- Carries a scanning range sensor level inside the nose of an indoor robot.
- Datum: underside of a 4 mm chassis plate, at the middle of its 65 mm wide, 56 mm long opening.
- Sensor: 130 g, base 52 x 52 mm, seated 20 mm above the datum. Four M3 threads, 6 mm deep, on a 34 x 34 mm pattern in its base, for M3 x 6 screws.
- Plate: M4 threads 42 mm to the left and right of the middle.
- The sensor has to come out downward, without taking off anything above the plate.
- Load: about 7 N when the robot hits a door strip.
- Yearly need: 3,000.

Since the sensor must leave downward, the bracket is a hat that rises through the opening from below. Its two flanges lie against the plate's underside.

It is cut and bent from 2 mm DC01 and zinc plated; four parallel bends need no tool of their own. The crown is 60 mm wide and 52 mm long, so it passes the opening with 2.5 mm at each side and 2 mm at each end. Overall height is 22 mm: 20 mm up to the sensor's seat, plus the flange below the plate.

Four 3.4 mm holes take the sensor's screws from inside the hat, which is open downward for the driver. An M3 x 6 then has 4 mm in the sensor. The flange holes are 5 mm for M4, which leaves play to centre the sensor before tightening.

The model, in FreeCAD:

```python
"""Lidar bracket. The origin is the middle of the sensor's seat, 20 mm above the brief's datum."""

import FreeCAD as App
import Part
from FreeCAD import Vector

SIDES = (1, -1)  # the robot's left (+x) and right
CLEAR = {3: 3.4, 4: 4.5, 5: 5.5, 6: 6.6}  # clearance holes to ISO 273


def grid(dx, dy, x=0, y=0):
    return [(x + i * dx / 2, y + j * dy / 2) for i in SIDES for j in SIDES]


PLATE_Z = 100
THIN_T = 2
LIDAR_Z = 120
LIDAR_W = 52
LIDAR_PITCH = 34
LIDAR_FEET = 84


def hat(half, height, flange, length, crown_holes, flange_holes):
    """A hat of thin sheet, half wide outside and height high overall; holes are (x, y, diameter) as folded."""
    end, inner = half + flange, half - THIN_T
    section = [
        (-end, THIN_T - height), (-half, THIN_T - height), (-half, 0),
        (half, 0), (half, THIN_T - height), (end, THIN_T - height),
        (end, -height), (inner, -height), (inner, -THIN_T),
        (-inner, -THIN_T), (-inner, -height), (-end, -height),
    ]
    points = [Vector(x, -length / 2, z) for x, z in section]
    sheet = Part.Face(Part.makePolygon(points + points[:1])).extrude(Vector(0, length, 0))

    # Bends have an inside radius of one thickness
    bends = [e for e in sheet.Edges if abs(e.CenterOfMass.y) < 0.01 and abs(e.CenterOfMass.x) < half + 0.01]
    outside = [e for e in bends if e.CenterOfMass.z > -0.01 or e.CenterOfMass.z < -height + 0.01]
    inside = [e for e in bends if -height + 0.01 < e.CenterOfMass.z < -0.01]
    sheet = sheet.makeFillet(2 * THIN_T, outside)
    inside = [
        e for e in sheet.Edges
        if any((e.CenterOfMass - i.CenterOfMass).Length < 0.01 for i in inside)
    ]
    sheet = sheet.makeFillet(THIN_T, inside)

    # Corners of the flanges
    corners = [
        e for e in sheet.Edges
        if abs(e.CenterOfMass.x) > end - 0.01 and abs(e.CenterOfMass.y) > length / 2 - 0.01
    ]
    sheet = sheet.makeFillet(3, corners)

    holes = [Part.makeCylinder(d / 2, height + 2, Vector(x, y, -height - 1)) for x, y, d in crown_holes + flange_holes]
    return sheet.cut(holes)


bracket = hat(
    LIDAR_W / 2 + 4,
    LIDAR_Z - PLATE_Z + THIN_T,
    20,
    LIDAR_W,
    [(*p, CLEAR[3]) for p in grid(LIDAR_PITCH, LIDAR_PITCH)],
    [(side * LIDAR_FEET / 2, 0, CLEAR[4] + 0.5) for side in SIDES],
)

result = bracket
Part.show(result)
```
